Where a square truss turns through 90 degrees, this member forms one arm's share of an outside edge of the bend. Its axis starts at a seam, at 0, and meets the axis of the next member at a right angle, 292.1 mm on; that member is 25.4 mm tube with a 1.6 mm wall. At the seam another module butts against it, and a pin of 21.45 or 21.85 mm diameter enters by 76.2 mm. An M6 screw or 6.4 mm rivet holds the pin 50.8 mm from the seam. Seen from the seam with the outside of the bend upward, it enters 45 degrees to the left of the top. The member carries up to 550 N lengthwise, indoors, and 1,200 are made a year.

To meet its neighbour cleanly the member should be the same tube: 6061-T6, 1 in x 1/16 in, whose 22.2 mm bore also takes either pin as drawn. A 45 degree mitre lets the two walls meet all round for welding, without a separate corner fitting.

The cut crosses the axis at 292.1 mm, so the tube is 304.8 mm long on the outside of the bend and 279.4 mm on the inside. The seam end is sawn square, because it butts.

A single 6.5 mm hole goes through one wall, 50.8 mm from the seam. It lies 45 degrees off the plane of the bend, which makes the piece handed, so it is drilled in a jig that locates on the mitre. Sawing, drilling and deburring are done before welding. At the hole, 550 N on about 108 mm² gives 5 MPa.

CAD program (FreeCAD, mm):

```python
"""Outer chord left. Chord of a corner; the long side of its mitre is +x."""

import FreeCAD as App
import Part
from FreeCAD import Vector
from math import cos, radians, sin, sqrt

INCH = 25.4
CELL = 6 * INCH
CHORD_D = INCH
CHORD_R = CHORD_D / 2
WALL = INCH / 16  # drawn tube, bought with its outside and its 7/8 in bore within 0.1
HALF = CELL / 2 - CHORD_R  # from the axis of the truss to the chord centres
ARM = 1.5 * CELL  # from the middle of a junction to its seams
SCREW_AT = 2 * INCH  # from the seam
SCREW_HOLE = 6.5  # for a screw or a rivet


def tube(length, holes, angle=0, hole_d=SCREW_HOLE, wall=WALL):
    """1 in tube along z, drilled through one wall."""
    part = Part.makeCylinder(CHORD_R, length).cut(Part.makeCylinder(CHORD_R - wall, length))
    out = Vector(cos(radians(angle)), sin(radians(angle)), 0)
    for z in holes:
        part = part.cut(Part.makeCylinder(hole_d / 2, CHORD_D, Vector(0, 0, z), out))
    return part


def mitre_length(angle):
    return ARM + HALF * sqrt(2) * cos(radians(angle))


angle = -45
length = mitre_length(angle)

outline = Part.makePolygon([
    Vector(-CHORD_D, -CHORD_D, length - CHORD_D),
    Vector(2 * CHORD_D, -CHORD_D, length + 2 * CHORD_D),
    Vector(-CHORD_D, -CHORD_D, length + 2 * CHORD_D),
    Vector(-CHORD_D, -CHORD_D, length - CHORD_D),
])
waste = Part.Face(outline).extrude(Vector(0, 2 * CHORD_D, 0))

result = tube(length + CHORD_D, [SCREW_AT], angle).cut(waste)
Part.show(result)
```
